A reel arm and a motor lead pass through a slot in the side wall of an electrical cabinet. We need a cover that closes what they leave open, so that no finger of 12 mm gets in to the mains wiring.

Distances run back from the front plate's rear face, heights up from the slot's lower edge. The slot is 80 mm high. It is 11 mm deep at the bottom and 28 mm deep from 21 mm upward. The arm fills the first 10 mm of depth, from about 5 to 60 mm high. The lead is about 4 mm thick and crosses 17 mm back, 38 mm up.

The wall is 1.5 mm sheet. Above the slot its front edge is folded inward, and the bend takes up the first 3 mm.

The cover goes on from inside the cabinet, after the arm is bolted in place. It carries no load. Quantity: 200 a year.

Nothing loads this cover, so a flat piece of 1.5 mm polycarbonate is enough. It is milled from sheet with a 2 mm cutter, which suits the 1 mm inside corner, and glued to the wall's inner face. A laser would char the edges of polycarbonate. Polycarbonate insulates, which suits a place beside mains wiring.

The glue needs land around the slot. The cover overlaps the wall by 12 mm behind and above the opening, and by 21 mm below its deep part.

Its front edge stands 11 mm back, 1 mm behind the arm. Over the arm, from 61.5 mm up, it steps forward to 4 mm. Going further would put it on the wall's bend, where it could not lie flat.

The lead gets a notch 8 mm high and 10 mm deep. It is open toward the arm, so the cover can be pushed over a lead that is already threaded. The gaps left round the arm are 5 mm wide at most. The notch is the largest opening, and at 8 mm it still keeps a 12 mm finger out.

CAD program (OpenSCAD, mm):

```openscad
// Slot cover. It shuts the left wall's slot from inside, all but the arm and its motor's lead.
// The origin lies on the wall's inner face, level with the front plate's rear face and the slot's upper edge,
// 80 mm above the lower edge. x runs into the cabinet, y back and z up.

$fn = 96;

CAB_X0 = -125;
PLATE_T = 10;
SHEET_T = 1.5;
ARM_SLOT = [38, 174, 254];  // rear edge, bottom, top
SLOT_COVER_T = 1.5;
SLOT_NOTCH = [27, 212];  // y, z of the notch for the wind motor's lead
ARM_ROOT = [-113, 207];
ARM_W = 55;
ARM_T = 10;

rear = ARM_SLOT[0];
low = ARM_SLOT[1];
top = ARM_SLOT[2];
y = SLOT_NOTCH[0];
z = SLOT_NOTCH[1];
arm = PLATE_T + ARM_T + 1;
over = ARM_ROOT[1] + ARM_W / 2 + 1;

function xy(p) = [p[0], p[1]];
function unit(v) = v / norm(v);

// The arc that rounds a square corner p between its neighbours a and b.
function rounded(a, p, b, r) =
    let (u = unit(a - p), v = unit(b - p), n = ceil($fn / 4))
    [for (i = [0 : n]) p + r * (u + v - v * cos(90 * i / n) - u * sin(90 * i / n))];

// Features are dimensioned in the machine's frame, and the piece's origin lies at this point of it.
module datum(point) {
    translate(-point) children();
}

// A profile through square corners [u, v], or [u, v, radius] where one is rounded.
module outline(points) {
    n = len(points);
    polygon([
        for (i = [0 : n - 1])
            let (p = points[i])
            each len(p) == 3
                ? rounded(xy(points[(i + n - 1) % n]), xy(p), xy(points[(i + 1) % n]), p[2])
                : [p]
    ]);
}

// Extrudes a profile drawn in (y, z) over a span along x.
module prism_x(span) {
    translate([span[0], 0, 0])
        rotate([90, 0, 90])
            linear_extrude(height = span[1] - span[0])
                children();
}

datum([CAB_X0 + SHEET_T, PLATE_T, top])
    prism_x([CAB_X0 + SHEET_T, CAB_X0 + SHEET_T + SLOT_COVER_T])
        outline([
            [arm, low, 2],
            [rear + 12, low, 4],
            [rear + 12, top + 12, 4],
            [PLATE_T + 4, top + 12, 2],
            [PLATE_T + 4, over],
            [arm, over, 1],
            [arm, z + 4, 1],
            [y + 4, z + 4, 3.5],
            [y + 4, z - 4, 3.5],
            [arm, z - 4, 1]
        ]);
```
